This lid closes the housing of a hand-held-size vacuum gauge and must come off for service. In mm from mid-seam (z up), the rear half is 57×96 outside, with side walls inside at x ±25.1, end rebates 48.6 wide and 2.2 deep from z ±44.9 to ±47.1, two slots in the underside at x ±21, 5 wide and 3 deep, where a screwdriver bears on the lid's lip to prise it off, and four windows 6.6 wide at z ±24, from 3.25 to 6 behind the seam. A 15 neck leaves below on the centreline, a 15.3 wide jack at the top reaches 8.2 forward, and a 35 square label, 0.5 thick, goes on the front at z 23.5; 38° dovetail strips, 14.85×1.3, lie half in each shell with their backs at x ±26.65, the left one sliding ±15 on a 3.2 square stud, 2.2 high, with an 8×3.2 ridge that clicks at 0 and ±15. Expect 50 N knocks, 10 to 50 °C and 5,000 a year.

The shape is a drafted box with tracks, hooks and openings, so at this volume I mould it in flame-retardant PC-ABS. The wall is mostly 2 mm, with 2° of draft outside and 1° inside.

The rear half offers windows, so four hooks hold the lid without screws. Each is 6 mm wide and 1.3 mm thick at its root. The side wall is cut back 6 mm round it, which gives about 9.8 mm of free length. Entering bends it 1.06 mm, a strain of 1.5 × 1.3 × 1.06 / 9.8² = 2.2%, fair for a lid that is seldom opened. The catch slopes at 20°: it pulls the seam shut, and slips out when the lid is prised. Slides in the mould form the catches.

Lips 1 mm thick and 2 mm long enter the rebates with 0.1 mm of play and line the halves up. The label lies in a recess 0.6 mm deep, so its edge doesn't catch. Seven notches along each long edge give the fingers a grip.

The model, in FreeCAD:

```python
"""Front shell."""

import FreeCAD as App
import Part
from FreeCAD import Vector
from math import radians, sqrt, tan

NECK_D = 15
WIDTH = 57
DEPTH = 35
HEIGHT = 96
CORNER_R, EDGE_R, DRAFT = 6, 0.8, 2
WALL = 2
INNER_DRAFT = 1
RIB_DRAFT = 0.5
PLAY = 0.1
FLOOR = DEPTH / 2 - WALL
NOTCHES, NOTCH_PITCH, NOTCH_Y, NOTCH_H, NOTCH_FLARE, NOTCH_DEPTH, NOTCH_R = 7, 12, 9.6, 3.2, 15, 1.2, 5
CHANNEL_X, CHANNEL_W, DOVETAIL = 26.5, 15.2, 38
CHANNEL_WALL = 1.4
ROOM_X = CHANNEL_X - CHANNEL_WALL
SEAM_L, SEAM_GAP, SEAM_DEPTH = 48.6, 1.2, 1
LIP_H = 2
LABEL, LABEL_R, LABEL_Z, LABEL_MARGIN, LABEL_RECESS = 35, 2.5, 23.5, 1, 0.6
HOOKS = (-2 * NOTCH_PITCH, 2 * NOTCH_PITCH)  # under the covers, where a grip notch thins the wall
HOOK_W, HOOK_T, HOOK_SLIT, HOOK_ROOT, HOOK_CATCH, HOOK_TIP = 6, 1.1, 1.2, 6, 3.1, 6
BARB, BARB_H, BARB_SLOPE = 1.2, 0.9, 20  # the sloped catch draws the seam shut, and lets go when it is prised
HOOK_X = ROOM_X - 2 * PLAY
COVER_TRAVEL = 15  # each way, for the left cover; the covers are the dovetail strips
STUD_W = 3.2
RIDGE_L = 8
DETENT_W = 3
BOARD_Y = 7
JACK_W = 15.3
JACK_H = 15.2


def straight_block(width, height, depth, x=0, z=0):
    """A block centred on x and z, from the seam toward the front, or back if depth is negative."""
    return Part.makeBox(width, abs(depth), height, Vector(x - width / 2, min(-depth, 0), z - height / 2))


def drafted_block(width, height, depth, draft, x=0, y=0, z=0):
    """A block centred on x and z, from y toward the front, that narrows by the draft."""
    inset = abs(depth) * tan(radians(draft))
    sections = []
    for a, b, level in ((width / 2, height / 2, y), (width / 2 - inset, height / 2 - inset, y - depth)):
        sections.append(Part.makePolygon([
            Vector(x - a, level, z - b), Vector(x + a, level, z - b),
            Vector(x + a, level, z + b), Vector(x - a, level, z + b),
            Vector(x - a, level, z - b)]))
    return Part.makeLoft(sections, True, True)


def half_block(width, height, depth, radius, draft):
    """A drafted block in front of the seam, with its two long edges rounded."""
    block = drafted_block(width, height, depth, draft)
    long_edges = [e for e in block.Edges
                  if e.CenterOfMass.y < 0.01 - depth and abs(e.CenterOfMass.x) > width / 4]
    return block.makeFillet(radius, long_edges)


def end_edges(block):
    return [e for e in block.Edges if e.CenterOfMass.y < -1 and abs(e.CenterOfMass.z) > HEIGHT / 4]


def label_outline(size, radius, y):
    """A square with rounded corners around the label's centre, at y."""
    centre = Vector(0, y, LABEL_Z)
    a, b = size / 2, size / 2 - radius
    c = b + radius * sqrt(0.5)
    edges = []
    for ux, uz in ((1, 0), (0, 1), (-1, 0), (0, -1)):
        u, v = Vector(ux, 0, uz), Vector(-uz, 0, ux)
        start, end = centre + u * a - v * b, centre + u * a + v * b
        edges.append(Part.LineSegment(start, end).toShape())
        edges.append(Part.Arc(end, centre + u * c + v * c, centre + u * b + v * a).toShape())
    return Part.Wire(edges)


def shell_outside():
    """The outer form of a shell, solid: grip notches and label recess."""
    block = half_block(WIDTH, HEIGHT, DEPTH / 2, CORNER_R, DRAFT)
    notch_floor = half_block(WIDTH - 2 * NOTCH_DEPTH, HEIGHT, DEPTH / 2 + 0.2, NOTCH_R, DRAFT)
    mouth = NOTCH_H / 2 + (DEPTH / 2 - NOTCH_Y) * tan(radians(NOTCH_FLARE))
    notches = []
    for i in range(NOTCHES):
        z = (i - (NOTCHES - 1) / 2) * NOTCH_PITCH
        profile = Part.makePolygon([
            Vector(-WIDTH, -NOTCH_Y, z - NOTCH_H / 2), Vector(-WIDTH, -NOTCH_Y, z + NOTCH_H / 2),
            Vector(-WIDTH, -DEPTH / 2, z + mouth), Vector(-WIDTH, -DEPTH / 2, z - mouth),
            Vector(-WIDTH, -NOTCH_Y, z - NOTCH_H / 2)])
        notches.append(Part.Face(profile).extrude(Vector(2 * WIDTH, 0, 0)).cut(notch_floor))
    outside = block.makeFillet(EDGE_R, end_edges(block))
    outside = outside.cut(notches)
    size, y, flare = LABEL + 2 * LABEL_MARGIN, LABEL_RECESS - DEPTH / 2, WALL * tan(radians(10))
    recess = Part.makeLoft([label_outline(size, LABEL_R, y),
                            label_outline(size + 2 * flare, LABEL_R + flare, y - WALL)], True, True)
    return outside.cut(recess)


def half_shell():
    """What both shells share, lying in front of the seam."""
    room = half_block(2 * ROOM_X, HEIGHT - 2 * WALL, FLOOR, WALL, INNER_DRAFT)
    room = room.makeFillet(EDGE_R, end_edges(room))
    root, flank = CHANNEL_X + CHANNEL_W / 2 * tan(radians(RIB_DRAFT)), 3
    shell = shell_outside().cut(room)

    # half of each dovetail channel
    profile = Part.makePolygon([
        Vector(CHANNEL_X, 0, -HEIGHT), Vector(root, -CHANNEL_W / 2, -HEIGHT),
        Vector(root + flank, flank * tan(radians(DOVETAIL)) - CHANNEL_W / 2, -HEIGHT),
        Vector(root + flank, 0, -HEIGHT), Vector(CHANNEL_X, 0, -HEIGHT)])
    channel = Part.Face(profile).extrude(Vector(0, 0, 2 * HEIGHT))
    shell = shell.cut([channel, channel.mirror(Vector(0, 0, 0), Vector(1, 0, 0))])

    # shadow gap along the seam
    shell = shell.cut([straight_block(SEAM_L, 2 * SEAM_DEPTH, SEAM_GAP / 2, 0, z)
                       for z in (-HEIGHT / 2, HEIGHT / 2)])

    # the left cover's stud runs in a slot, the right one's is held
    shell = shell.cut([straight_block(2 * WALL, STUD_W + length, STUD_W / 2 + 2 * PLAY, x)
                       for x, length in ((-CHANNEL_X, 2 * COVER_TRAVEL), (CHANNEL_X, 4 * PLAY))])

    # detents for the covers' ridges
    places = [(CHANNEL_X, 0)] + [(-CHANNEL_X, z) for z in (-COVER_TRAVEL, 0, COVER_TRAVEL)]
    return shell.cut([drafted_block(2 * WALL, DETENT_W, RIDGE_L / 2 + 3 * PLAY, RIB_DRAFT, x=x, z=z)
                      for x, z in places])


def end_openings():
    """The tube's hole in the underside and the jack's window in the top."""
    openings = [Part.makeCylinder(NECK_D / 2 + 2 * PLAY, 3 * WALL, Vector(0, 0, -HEIGHT / 2 - 1.5 * WALL))]
    for reach in (JACK_H - BOARD_Y + 3 * PLAY, -BOARD_Y - 2 * PLAY):
        openings.append(drafted_block(JACK_W + 6 * PLAY, 3 * WALL, reach, RIB_DRAFT, z=HEIGHT / 2))
    return openings


def hook_places(x):
    return [(side * x, z) for side in (-1, 1) for z in HOOKS]


shell = half_shell()

# lips
lip_z = (HEIGHT - WALL - SEAM_DEPTH) / 2
neck_gap = straight_block(NECK_D + WALL, 3 * WALL, -LIP_H, 0, -HEIGHT / 2)
lips = [straight_block(SEAM_L - 4 * PLAY, WALL - SEAM_DEPTH, -LIP_H, 0, z).cut(neck_gap)
        for z in (-lip_z, lip_z)]
shell = shell.fuse(lips).removeSplitter()
for opening in end_openings():
    shell = shell.cut(opening)

# the wall is cut back, so that the hooks can bend
shell = shell.cut([drafted_block(2 * WALL, HOOK_W + 2 * HOOK_SLIT, HOOK_ROOT, INNER_DRAFT, x=x, z=z)
                   for x, z in hook_places(CHANNEL_X)])

# hooks
shell = shell.fuse([drafted_block(HOOK_T, HOOK_W, HOOK_TIP + FLOOR, -RIB_DRAFT, x=x, y=HOOK_TIP, z=z)
                    for x, z in hook_places(HOOK_X - HOOK_T / 2)])
barbs = []
for z in HOOKS:
    low = z - HOOK_W / 2
    profile = Part.makePolygon([
        Vector(HOOK_X, HOOK_CATCH, low),
        Vector(HOOK_X + BARB, HOOK_CATCH + BARB * tan(radians(BARB_SLOPE)), low),
        Vector(HOOK_X + BARB, HOOK_CATCH + BARB_H, low), Vector(HOOK_X, HOOK_TIP, low),
        Vector(HOOK_X, HOOK_CATCH, low)])
    barb = Part.Face(profile).extrude(Vector(0, 0, HOOK_W))
    barbs += [barb, barb.mirror(Vector(0, 0, 0), Vector(1, 0, 0))]
shell = shell.fuse(barbs).removeSplitter()

result = shell
Part.show(result)
```
